We need a carrier that hangs a payload box under the flat belly of an inspection drone. The box weighs 3 kg, measures up to 140 mm across, 90 mm fore and aft and 80 mm high, and has four M4 threads in its base at 40 mm across by 60 mm fore and aft. It should go in from the side and leave a way for a cable below.

Take the belly's face as datum, with x across and y fore and aft from the carrier's centre. Four M3 threaded posts sit behind the 1.8 mm skin at x ±62, y ±64. A connector and the leg sockets limit you to y ±73. Design for a 3 g landing, outdoors, in rain, from -40 to 50 °C. We build 100 a year.

Three g on 3 kg is 88 N, or 22 N at each post. That is light work for sheet, and at 100 a year laser cutting and bending need no tool. I use 1.5 mm 5052-H32, which bends well at a 2 mm radius, and paint it against the weather.

The shape is a tray with front and rear walls and open sides, so the box slides in from either side. It stands 89 mm high, which leaves 87.5 mm above the floor for the 80 mm box, and 107 mm between the walls. The flanges turn outward, so the M3 screws stay reachable with the box in place. They end at y ±71, inside the limit. Each screw sits 9 mm from its wall: 22 N x 9 mm over some 40 mm of flange gives about 13 MPa.

The floor has four 4.5 mm holes for the box and a 26 mm hole for the cable. Windows lighten floor and walls. The walls widen from 160 to 214 mm toward the flanges.

The part in CadQuery (millimetres):

```python
"""Payload rack."""

import cadquery as cq

SHEET_T, BEND_R = 1.5, 2
RACK_L = 110
RACK_H = 89
RACK_W = 214
RACK_FLOOR_W = 160
RACK_FLANGE = 14
RACK_POSTS = [(x, y) for x in (-62, 62) for y in (-RACK_L / 2 - 9, RACK_L / 2 + 9)]
CLEAR = {2: 2.4, 2.5: 2.9, 3: 3.4, 4: 4.5, 5: 5.5, 6: 6.6}

# The floor lies on z = 0.
bend = SHEET_T + BEND_R
y = RACK_L / 2
flange_y = y + BEND_R

# The bent sheet in section: half the floor, a wall and its flange
sheet = (
    cq.Workplane("YZ")
    .moveTo(0, 0)
    .lineTo(y - bend, 0)
    .tangentArcPoint((y, bend), relative=False)
    .lineTo(y, RACK_H - bend)
    .tangentArcPoint((flange_y, RACK_H - SHEET_T), relative=False)
    .lineTo(flange_y + RACK_FLANGE, RACK_H - SHEET_T)
    .lineTo(flange_y + RACK_FLANGE, RACK_H)
    .lineTo(flange_y, RACK_H)
    .tangentArcPoint((y - SHEET_T, RACK_H - bend), relative=False)
    .lineTo(y - SHEET_T, bend)
    .tangentArcPoint((y - bend, SHEET_T), relative=False)
    .lineTo(0, SHEET_T)
    .close()
    .extrude(RACK_W, both=True)
    .mirror("XZ", union=True)
)

# The front view: narrow at the floor, flared to full width up the walls
half = [
    (RACK_FLOOR_W / 2, -1),
    (RACK_FLOOR_W / 2, bend),
    (RACK_W / 2, bend + 23),
    (RACK_W / 2, RACK_H + 1),
]
front = (
    cq.Workplane("XZ")
    .polyline(half + [(-x, z) for x, z in half[::-1]])
    .close()
    .extrude(RACK_L, both=True)
    .edges("|Y")
    .filter(lambda e: abs(e.Center().z - (bend + 23)) < 0.01)
    .fillet(6)
)
rack = sheet.intersect(front)

# Flange corners
rack = rack.faces("<Y or >Y").edges("|Z").fillet(5)

# Floor windows and holes
floor_windows = (
    cq.Workplane("XY")
    .pushPoints([(-50, 0), (50, 0)])
    .rect(36, 84)
    .extrude(RACK_H)
    .edges("|Z")
    .fillet(6)
)
floor_holes = (
    cq.Workplane("XY")
    .pushPoints([(a, b) for a in (-20, 20) for b in (-30, 30)])
    .circle(CLEAR[4] / 2)
    .extrude(RACK_H)
)
centre_hole = cq.Workplane("XY").circle(26 / 2).extrude(RACK_H)
rack = rack.cut(floor_windows).cut(floor_holes).cut(centre_hole)

# Wall slots and windows, through both walls
slots = (
    cq.Workplane("XZ")
    .pushPoints([(at, bend + 33) for at in (-81, -72, 72, 81)])
    .slot2D(54, 4, 90)
    .extrude(RACK_L, both=True)
)
rack = rack.cut(slots)
for a, b in ((6, 26), (32, 46), (52, 64)):
    wall_windows = (
        cq.Workplane("XZ")
        .pushPoints([(s * (a + b) / 2, bend + 39.5) for s in (-1, 1)])
        .rect(b - a, 61)
        .extrude(RACK_L, both=True)
        .edges("|Y")
        .fillet(4)
    )
    rack = rack.cut(wall_windows)

# Post holes in the flanges
post_holes = cq.Workplane("XY").pushPoints(RACK_POSTS).circle(CLEAR[3] / 2).extrude(RACK_H + 1)
rack = rack.cut(post_holes)

result = rack
```
